- Closes a small drone's underside and carries both rear arms and a video board.
- Datum: centre line on the ground; x to the right as seen from in front, y aft, z up.
- Lower shell: flat underside at z 17.4, y −40 to 53.8, half width 16.3 in front and 22 at the arms. Screw bosses end at z 10.2, at (±9.5, −33) and (±6, 46.5).
- Arms: axes (±18.5, 40.5), underside z 8.8, bore 5.2 mm, swing 88°. Under each root are a 50° stop lug, 2.2 mm deep, and a sprung nose at radius 6.8 to 10 mm, which must click at both ends.
- A ring 1.6 mm thick with a 3.9 mm hole, 3.1 mm across flats, sits 5.5 mm above each arm's underside. A boss of the shell ends on it, at z 15.9. A 1.7 mm screw from the shell above enters on each axis.
- Board: 24 x 46 mm, centred at (0, 3), underside z 12.2, holes (−9, −7.5) and (9, 5); it gets warm.
- Camera: its flat ribbon, less than 13 mm wide, comes in through the front wall on the centre line, at z 16.2.
- Loads, 74 mm from an axis: 5 N up, 10 N sideways.
- 50,000 a year.

The arms' loads shape this cover. A 5 N landing bends a hinge pin with 5 x 74 = 370 N·mm. On a 5 mm pin that is about 30 MPa, which ABS stands with little to spare, so the screw from above also ties the pin's top to the shell. Two ribs under the floor join the left and right bases.

Each base has a pocket for the stop lug, closed by a block at either end. Two ramps beside it give the nose its clicks: 45° on the holding side and 30° on the way in.

It is injection moulded in 1.1 mm walls and parted at the rim. The arm notches open to that rim and lean 3°, so no slide is needed; their lower corners are rounded 1.5 mm, because they take a landing.

The board rests on two screw bosses and three posts. Ten slots of 14 x 1.4 mm in the floor let its heat out.

The model, in build123d:

```python
"""Belly cover."""

import functools
import math
from build123d import *

WALL = 1.1
DRAFT = math.tan(math.radians(1))
SHUT_OFF = math.tan(math.radians(3))  # the edges of notches and windows, where the mould's halves shut on each other
COVE = 0.5  # the radius of inside corners between walls
PILOT_D = 1.35
CLEAR_D = 1.9
WELL_D = 3.7
BOSS_D = 3.4
SEAM_Z = 31.5  # upper shell on lower shell
TUB_Z = 17.4
BELLY_Z = 7.4
TUB_X, TUB_FRONT = 16.3, -40
BELLY = [(TUB_X, TUB_FRONT, 4), (TUB_X, 24, 3), (20.8, 30, 3), (20.8, 36, 3), (12, 43, 3), (12, 52.5, 4)]
BELLY_SCREWS = [(9.5, -33), (6, 46.5)]
NOTCH_R = 1.5  # the lower corners of the rear arms' notches, which take a landing
BELLY_WELL_Z = 10.2
VIDEO_AT = (0, 3, 12.2)
VIDEO_SCREWS = [(-9, -7.5), (9, 5)]
ARMS = {"front": dict(hinge=(22.5, -21), motor=(33.4, 53.5), heading=-2, z=SEAM_Z + 0.3, swing=112, elbow=55, skirt=-2.2, hand=1, window=245),
        "rear": dict(hinge=(18.5, 40.5), motor=(48, -27.5), heading=193, z=BELLY_Z + WALL + 0.3, swing=88, elbow=52, skirt=-4.3, hand=-1, window=197)}
ROOT_R = 6.5
PIN_D = 5
SPIGOT = (3.8, 3)
RING_Z = 5.5
RING_T = 1.6
RING_FOOT = RING_Z + 0.03  # the pin's shoulder
HUB_D, END_PLAY = 7.1, 0.15
LUG, LUG_DEEP, BLOCK_WIDE = (272, 322), 2.2, 45  # the stop lug under the root: from, to (degrees), deep; the blocks that it meets, in degrees
CLICK_R = 8.8
CLICK_DEEP = 1.35
CLICK_LAND = 0.8
CLICK_FLANK, RAMP_LEAD, RAMP_REACH = 45, 30, (8, 10)  # the ramps: holding flank and lead-in in degrees; outer radius, folded and open
CLICK_LIFT, CLICK_PRELOAD = (0.8, 1.2), 0.4  # over the ramp, folded and open; what stays of it with the arm open. The arm's play takes 0.1 of each


def both(half):
    """A right half and its mirror image, anticlockwise."""
    return [*half, *[(-p[0], *p[1:]) for p in reversed(half) if p[0]]]


def pairs(*points):
    return [(side * x, y) for x, y in points for side in (1, -1)]


def oblong(x, y, r=0, at=(0, 0)):
    return [(at[0] + i * x, at[1] + j * y, r) for i, j in ((1, -1), (1, 1), (-1, 1), (-1, -1))]


def span(x0, x1, y0, y1, r=0):
    return oblong((x1 - x0) / 2, (y1 - y0) / 2, r, ((x0 + x1) / 2, (y0 + y1) / 2))


def polar(r, angle, at=(0, 0)):
    return at[0] + r * math.cos(math.radians(angle)), at[1] + r * math.sin(math.radians(angle))


def corners(points):
    for k, p in enumerate(points):
        a, c, b = (Vector(*q[:2]) for q in (points[k - 1], p, points[(k + 1) % len(points)]))
        yield c, (c - a).normalized(), (b - c).normalized(), p[2] if len(p) > 2 else 0


def inset(points, by):
    """An anticlockwise outline moved inward, by one amount or by one for each corner."""
    moved = []
    for k, (c, u, v, r) in enumerate(corners(points)):
        d = by[k] if isinstance(by, list) else by
        p = c + Vector(-u.Y - v.Y, u.X + v.X) * (d / (1 + u.dot(v)))
        moved.append((p.X, p.Y, r and max(r - math.copysign(1, u.cross(v).Z) * d, 0.25)))
    return moved


def outline(points, z=0, curved=0):
    """A closed wire at height z. The first `curved` points lie on one smooth curve."""
    runs = []
    for c, u, v, r in corners(points):
        c, turn = c + Vector(0, 0, z), math.radians(u.get_angle(v))
        cut = r * math.tan(turn / 2)
        runs.append([c - u * cut, c + (v - u).normalized() * r * (1 / math.cos(turn / 2) - 1), c + v * cut] if r else [c])
    if curved:
        runs[:curved] = [[run[0] for run in runs[:curved]]]
    edges = []
    for k, run in enumerate(runs):
        if len(run) > 1:
            edges.append(Edge.make_spline(run, parameters=list(range(curved))) if curved and not k else Edge.make_three_point_arc(*run))
        edges.append(Edge.make_line(run[-1], runs[(k + 1) % len(runs)][0]))
    return Wire(edges)


def tiers(points, *levels, curved=0):
    """A solid through one outline at several levels (z, inset)."""
    return Solid.make_loft([outline(inset(points, by), z, curved) for z, by in levels], ruled=True)


def prism(points, z0, z1, slope=0):
    """An outline drawn from z0 to z1, narrowing by slope on the way."""
    if slope:
        return tiers(points, (z0, 0), (z1, slope * abs(z1 - z0)))
    return Solid.extrude(Face(outline(points, z0)), (0, 0, z1 - z0))


def post(at, d, z0, z1, slope=0):
    """A round post or hole of diameter d at z0, narrowing by slope toward z1."""
    base, high = Plane((*at, z0), x_dir=(1, 0, 0), z_dir=(0, 0, z1 - z0)), abs(z1 - z0)
    return Solid.make_cone(d / 2, d / 2 - slope * high, high, base) if slope else Solid.make_cylinder(d / 2, high, base)


def boss(at, face, root, d=BOSS_D):
    return post(at, d, face, root, -DRAFT)


def turned(profile, angle=360, start=0):
    """A profile of (r, z) turned about z."""
    return Solid.revolve(Face(Plane.XZ * outline(profile)), angle, Axis.Z).rotate(Axis.Z, start)


def sector(r0, r1, first, last, z0, z1):
    return turned(span(r0, r1, z0, z1), last - first, first)


def across(profile, x0, x1):
    """A profile of (y, z) drawn along x."""
    return Plane.YZ * prism(profile, x0, x1)


def one(shape):
    """The single solid of a boolean's result."""
    (solid,) = shape.solids()
    return solid


def round_floor(solid, r):
    return solid.fillet(r, solid.faces().sort_by(Axis.Z)[0].edges())


def mirrored(shape):
    return shape.mirror(Plane.YZ)


def two(shape):
    return [shape, mirrored(shape)]


@functools.cache
def belly_form(t):
    return tiers(both(BELLY), (BELLY_Z + t, t + 1.6), (BELLY_Z + 2.5 + t / 2, t + 0.3), (TUB_Z + (t > 0), t + 0.1))


def arm_sizes(end):
    """An arm in its own frame, the beam along +y on the +x side of the hinge: motor, elbow, and the neck's radius and angle."""
    arm = ARMS[end]
    motor = (Vector(*arm["motor"]) - Vector(*arm["hinge"])).rotate(Axis.Z, -arm["heading"])
    x, elbow = abs(motor.X), motor.Y - arm["elbow"]
    r = (x ** 2 + elbow ** 2) / (2 * x)
    return x, motor.Y, elbow, r, math.degrees(math.asin(elbow / r))


def on_neck(end, s, off=0):
    """The point s along an arm's centre line from the hinge, and off to the outside of its bend."""
    x, _, elbow, r, angle = arm_sizes(end)
    past = s - r * math.radians(angle)
    return (x + off, elbow + past) if past > 0 else polar(r + off, math.degrees(past / r), (x - r, elbow))


def bearing_of(at):
    return math.degrees(math.atan2(at[1], at[0]))


def arm_place(end, side):
    arm = ARMS[end]
    return Location((side * arm["hinge"][0], arm["hinge"][1], arm["z"]), (0, 0, side * arm["heading"]))


def handed(shape, end, side):
    """An arm's piece for the right (1) or left (-1) side."""
    return shape if side * ARMS[end]["hand"] > 0 else mirrored(shape)


SUBTRACT = Mode.SUBTRACT
BELLY_TOP = BELLY_Z + WALL
POCKET_Z, TRACK_Z, BASE_Z = -LUG_DEEP - 0.2, -CLICK_DEEP - 0.25, -LUG_DEEP - 0.2 - WALL


def click_angle(end):
    return bearing_of(on_neck(end, CLICK_R))


def ramps(end):
    """The folded and the open ramp. Each stands in the way of the nose as it leaves its seat, steep side toward it."""
    steep, gentle = (1 / math.tan(math.radians(angle)) for angle in (CLICK_FLANK, RAMP_LEAD))
    for way, turn, lift, preload, reach in zip((-1, 1), (0, ARMS[end]["swing"]), CLICK_LIFT, (0, CLICK_PRELOAD), RAMP_REACH):
        top, crest = lift - CLICK_DEEP, CLICK_LAND / 2 + (lift - preload) * steep
        near, far = crest - (top - TRACK_Z) * steep, crest + CLICK_LAND + (top - TRACK_Z) * gentle
        profile = [(near, BASE_Z), (far, BASE_Z), (far, TRACK_Z), (crest + CLICK_LAND, top), (crest, top), (near, TRACK_Z)]
        ramp = across([(way * u, z) for u, z in profile[::way]], HUB_D / 2, reach)
        yield one((ramp & post((0, 0), 2 * reach + 0.1, BASE_Z, 0)) - post((0, 0), 2 * ROOT_R - WALL, BASE_Z, 0)).rotate(Axis.Z, click_angle(end) - turn)


def base_hollows(end):
    """The pocket that the stop lug runs in, and the coring between the two stop blocks."""
    first, collar = LUG[0] - ARMS[end]["swing"], HUB_D / 2 + 0.15
    return [sector(collar, ROOT_R + 0.2, first, LUG[1], POCKET_Z, 1), sector(collar, ROOT_R - WALL, LUG[1] + BLOCK_WIDE, first + 360 - BLOCK_WIDE, POCKET_Z, 1)]


def hinge_pin(floor):
    """The pin that an arm turns on, on its base, with a spigot with two flats for the ring."""
    face, top = -END_PLAY, RING_FOOT + RING_T - 0.15
    with BuildPart() as pin:
        add([post((0, 0), 2 * ROOT_R, floor, face), post((0, 0), PIN_D, face, RING_FOOT, DRAFT * 0.6)])
        add(post((0, 0), SPIGOT[0], RING_FOOT, top) & prism(oblong(3, SPIGOT[1] / 2), RING_FOOT, top))
        add(post((0, 0), PILOT_D, top, 0.5, DRAFT * 0.6), mode=SUBTRACT)
    return pin.part


def at_hinges(end, *shapes):
    return [arm_place(end, side) * handed(shape, end, side) for side in (1, -1) for shape in shapes]


def belly_notches():
    y = ARMS["rear"]["hinge"][1]
    arm = prism(span(8.6, 32, y - 7.8, y + 7.8), BELLY_TOP, TUB_Z + 1, -SHUT_OFF)
    return [*two(arm.fillet(NOTCH_R, arm.edges().group_by(Axis.Z)[0].sort_by(SortBy.LENGTH)[2:])), prism(span(-7, 7, TUB_FRONT - 2, TUB_FRONT + 3), TUB_Z - 2.4, TUB_Z + 1, -SHUT_OFF)]


with BuildPart() as cover:
    add(belly_form(0))
    add([round_floor(belly_form(WALL), 2 * COVE), *belly_notches()], mode=SUBTRACT)
    (x, y), level = ARMS["rear"]["hinge"], ARMS["rear"]["z"]
    fence = sector(ROOT_R - 1, ROOT_R + WALL + 0.2, LUG[0] - ARMS["rear"]["swing"] - 12, LUG[0] + 18, BASE_Z, BELLY_TOP - level)  # round the lug's pocket
    add(at_hinges("rear", hinge_pin(BASE_Z), fence, *ramps("rear")))
    # two ribs with round roots tie the bases together under the floor
    root, foot = WALL / 2 + (BELLY_Z - level - BASE_Z) * DRAFT, WALL / 2 + COVE + 0.1
    rib = both([(WALL / 2, level + BASE_Z), (root, BELLY_Z, COVE), (foot, BELLY_Z), (foot, BELLY_Z + 0.3)])
    add([Pos(0, y + dy) * across(rib, PIN_D / 2 - x, x - PIN_D / 2) for dy in (-4.5, 0)])
    add(at_hinges("rear", *base_hollows("rear")), mode=SUBTRACT)
    add([post(at, 4.4, level + BASE_Z, level - 2, DRAFT) for at in pairs((x, y))], mode=SUBTRACT)
    add([boss(at, BELLY_WELL_Z, BELLY_TOP - 0.3, WELL_D + 2) for at in pairs(*BELLY_SCREWS)] + [boss(at, VIDEO_AT[2], BELLY_TOP - 0.3) for at in VIDEO_SCREWS])
    add([post((x, VIDEO_AT[1] + y), 2, BELLY_TOP - 0.3, VIDEO_AT[2], DRAFT) for x, y in ((-10, 21), (10, 21), (10, -19))])
    for at in pairs(*BELLY_SCREWS):
        add([post(at, WELL_D, BELLY_Z, BELLY_WELL_Z - WALL), post(at, CLEAR_D, BELLY_Z, BELLY_WELL_Z)], mode=SUBTRACT)
    add([post(at, PILOT_D, VIDEO_AT[2], BELLY_Z + 0.65) for at in VIDEO_SCREWS], mode=SUBTRACT)
    with BuildSketch(Plane.XY.offset(BELLY_Z)):
        with Locations((0, -20), (0, 15)), GridLocations(3, 1, 5, 1):
            SlotOverall(14, 1.4, rotation=90)
    extrude(amount=WALL, mode=SUBTRACT)

result = cover.part
```
